Under a maze robot's suction fan, this ring leads the air in close to the floor, so that the low pressure presses the robot down. It also keeps fingers out.

Heights in mm above the floor:
- Deck from 5.5 to 8, with a 38.4 hole that widens at 45 degrees to 40 at the top, and a keyway 3.4 wide.
- Fan standing on the deck at 8: bore 37.4, rotor hub from 9, blades from 10.5. The ring must centre it.
- Floor joints stand up by 1.
- The wheels' axle crosses the ring's centre line. Castor balls sit 44.3 before and behind it, 0.8 off the floor when the robot is level, so it always leans on one of them.

Needs:
- at least 0.5 N of downforce, from an expected 600 Pa;
- no 8 mm finger may reach the rotor from below;
- held without glue or screws of its own, and unable to turn.

150 robots a year, one in each.

Downforce is pressure times area. A 35 bore has 962 mm², so 600 Pa gives 0.58 N, a figure to confirm on a scale. The rim ends 1.5 above the floor: close enough to throttle the air, and 0.5 clear of a joint while the robot stands level. Leaning on a ball, it dips by 0.8 × 19.6 / 44.3 = 0.35 at the key, the ring's outermost point, which leaves 0.15 over a joint. That is little, so roll the first robot over a real joint.

The ring drops into the deck from above. Its conical head lies flush in the widened hole, and the fan's frame covers the head's edge and shuts it in. A key 3 wide stops it turning. A pilot of 37.1 rises 1.5 into the fan's bore to centre it, and stays 1 below the blades.

The guard is the ring's floor: two rings and a central disc on six spokes, 3 thick, with 3.2 slots. Its top is 4.5 below the rotor's hub.

I print it solid in PETG with the guard on the bed. The head overhangs by only 45 degrees, so it needs no support.

CAD program (FreeCAD, mm):

```python
"""Inlet collar, as it stands in the robot; z = 0 is the deck's top, 8 above the floor."""

import FreeCAD as App
import Part
from FreeCAD import Vector

TYRE_D = 26
MOTOR_H = 10
AXLE_Z = TYRE_D / 2
LOWER_TOP = AXLE_Z - MOTOR_H / 2
FAN_BORE = 37.4
COLLAR_D, COLLAR_BORE, COLLAR_GAP = 38, 35, 1.5  # throttles the air at the floor: about 600 Pa and 0.6 N of downforce
COLLAR_HEAD_D = 40
COLLAR_KEY_W = 3
COLLAR_EDGE = 0.4
PILOT_D, PILOT_H = FAN_BORE - 0.3, 1.5  # centres the fan by its bore
GUARD_SLOT, GUARD_BAR, GUARD_RINGS, GUARD_H = 3.2, 1.2, 3, 3
GUARD_SPOKES, GUARD_SPOKE_W = 6, 2

low, bore, wall, head, pilot = COLLAR_GAP - LOWER_TOP, COLLAR_BORE / 2, COLLAR_D / 2, COLLAR_HEAD_D / 2, PILOT_D / 2
points = [
    (bore, low),
    (wall - COLLAR_EDGE, low),
    (wall, low + COLLAR_EDGE),
    (wall, wall - head),
    (head - COLLAR_EDGE, -COLLAR_EDGE),
    (head - COLLAR_EDGE, 0),
    (pilot, 0),
    (pilot, PILOT_H - COLLAR_EDGE),
    (pilot - COLLAR_EDGE, PILOT_H),
    (bore, PILOT_H),
]
profile = Part.Face(Part.makePolygon([Vector(x, 0, z) for x, z in points + points[:1]]))
collar = profile.revolve(Vector(0, 0, 0), Vector(0, 0, 1), 360)

key = Part.makeBox(COLLAR_KEY_W, wall - bore, -low, Vector(-COLLAR_KEY_W / 2, head - COLLAR_EDGE - (wall - bore), low))
collar = collar.fuse(key).removeSplitter()

# finger guard: rings round a disc, on spokes
base = Vector(0, 0, low)
guard = []
for k in range(GUARD_RINGS):
    radius = bore - GUARD_SLOT - k * (GUARD_SLOT + GUARD_BAR)
    ring = Part.makeCylinder(radius, GUARD_H, base)
    if k < GUARD_RINGS - 1:
        ring = ring.cut(Part.makeCylinder(radius - GUARD_BAR, GUARD_H, base))
    guard.append(ring)
spoke = Part.makeBox(bore + 0.5, GUARD_SPOKE_W, GUARD_H, Vector(0, -GUARD_SPOKE_W / 2, low))
for k in range(GUARD_SPOKES):
    guard.append(spoke.rotated(Vector(0, 0, 0), Vector(0, 0, 1), k * 360 / GUARD_SPOKES))
guard = guard[0].multiFuse(guard[1:]).removeSplitter()

result = collar.fuse(guard).removeSplitter()
Part.show(result)
```
